Two chassis halves of a toy car swing about one shaft, and this part fixes their angles. Measure from the shaft's axis, with angles from upright.
- Each half carries a removable 3 mm rivet at 32 mm radius. It must be held at 25, 40 or 55 degrees, on either side.
- The rivet's lugs straddle the part with 6.4 mm between them.
- Two upright legs clamp it from both sides, their faces 6 mm apart, with 3 mm screws at 32 mm radius, ±10 degrees.
- A solar panel's support sits on top: a saddle of 36.5 mm radius, a flat at 36.8 mm height, 17.4 mm long, and a slot of 13.1 x 3.1 mm going up to 41.7 mm.
- A web of the chassis passes below, up to 26.3 mm from the axis. With a rivet at 25 degrees, the part's end dips through a window in that half's deck, at least 12 mm wide there, whose near edge comes up to 27.0 mm from the axis.
- Worst load: 64 N from one rivet, along the arc.
- Quantity: 100,000 a year.

Six rivet positions on one radius make this an arc with holes. The holes are 15 degrees apart, or 8.35 mm, so 3.2 mm holes leave 5.15 mm of plastic between them. The rivet's 64 N bears on the full 6 mm width: 64 / (3 x 6) = 3.6 MPa, light for ABS.

A solid 6 mm arc would sink and cool slowly in the mould. I keep the full width only in a 6.5 mm boss round each hole, under the panel's seat and in a 1.4 mm flange along the back; between them the web is 2 mm. The arc runs on to 64 degrees, which leaves 3.4 mm beyond the last hole.

A 13 x 3 mm tenon on top locates the panel's support, with chamfers to lead it in. Everything is symmetrical about the middle plane, so the mould parts there, and a child can fit the blade either way round.

The model, in CadQuery:

```python
"""Adjuster blade. The angle adjuster: a web with a flange along its back and a boss at each hole. Y is up, Z across."""

from math import cos, radians, sin
import cadquery as cq

LEAD_IN = 0.3
SLOPE, SETTING_STEP = 30, 15
ADJUSTER_R, BLADE_HALF_H, BLADE_HALF_W, BLADE_WEB, BLADE_FLANGE, BLADE_BOSS_D = 32, 4.4, 3, 2, 1.4, 6.5
LUG_ANGLE, YOKE_SCREW_ANGLE, BLADE_END = 10, 10, 64
SETTINGS = [SLOPE + LUG_ANGLE + k * SETTING_STEP for k in (-1, 0, 1)]
RIVET_CLEAR = 3.2
SUPPORT_T = 1.6
SUPPORT_Z = 40.1
SUPPORT_SEAT = 36.8
TENON_L = 13
TENON_W = 3
BLADE_SEAT_L = TENON_L + 2 * SUPPORT_T + 1
TENON_TOP = SUPPORT_Z + SUPPORT_T - 0.1


def polar(r, angle):
    return r * cos(radians(angle)), r * sin(radians(angle))


def on_blade(angle):
    """The point (x, y) of the blade's middle line, at an angle from upright."""
    return polar(ADJUSTER_R, 90 - angle)


holes = [on_blade(k * a) for k in (-1, 1) for a in SETTINGS]
screws = [on_blade(k * YOKE_SCREW_ANGLE) for k in (-1, 1)]
r_out, r_in = ADJUSTER_R + BLADE_HALF_H, ADJUSTER_R - BLADE_HALF_H

blade = (
    cq.Workplane("XY")
    .moveTo(*polar(r_in, 90 - BLADE_END))
    .lineTo(*polar(r_out, 90 - BLADE_END))
    .threePointArc((0, r_out), polar(r_out, 90 + BLADE_END))
    .lineTo(*polar(r_in, 90 + BLADE_END))
    .threePointArc((0, r_in), polar(r_in, 90 - BLADE_END))
    .close()
    .extrude(BLADE_HALF_W, both=True)
    .edges("|Z").edges("<Y").fillet(3.5)
)
seat = cq.Workplane("XY").box(BLADE_SEAT_L, 3, 2 * BLADE_HALF_W).translate((0, SUPPORT_SEAT - 3 / 2, 0))
blade = blade.union(seat)

bosses = (
    cq.Workplane("XY")
    .pushPoints(holes + screws)
    .circle(BLADE_BOSS_D / 2)
    .extrude(2 * BLADE_HALF_W)
)
hollow = (
    cq.Workplane("XY", origin=(0, 0, BLADE_WEB / 2))
    .circle(r_out - BLADE_FLANGE)
    .extrude(BLADE_HALF_W)
    .cut(bosses)
)
blade = blade.cut(hollow).cut(hollow.mirror("XY"))

# Tenon that locates the panel support
tenon = (
    cq.Workplane("XY")
    .box(TENON_L, TENON_TOP - SUPPORT_SEAT, TENON_W, centered=(True, False, True))
    .translate((0, SUPPORT_SEAT, 0))
    .faces(">Y").edges().chamfer(LEAD_IN)
)
rivets = (
    cq.Workplane("XY")
    .pushPoints(holes + screws)
    .circle(RIVET_CLEAR / 2)
    .extrude(BLADE_HALF_W, both=True)
)

result = blade.union(tenon).cut(rivets)
```
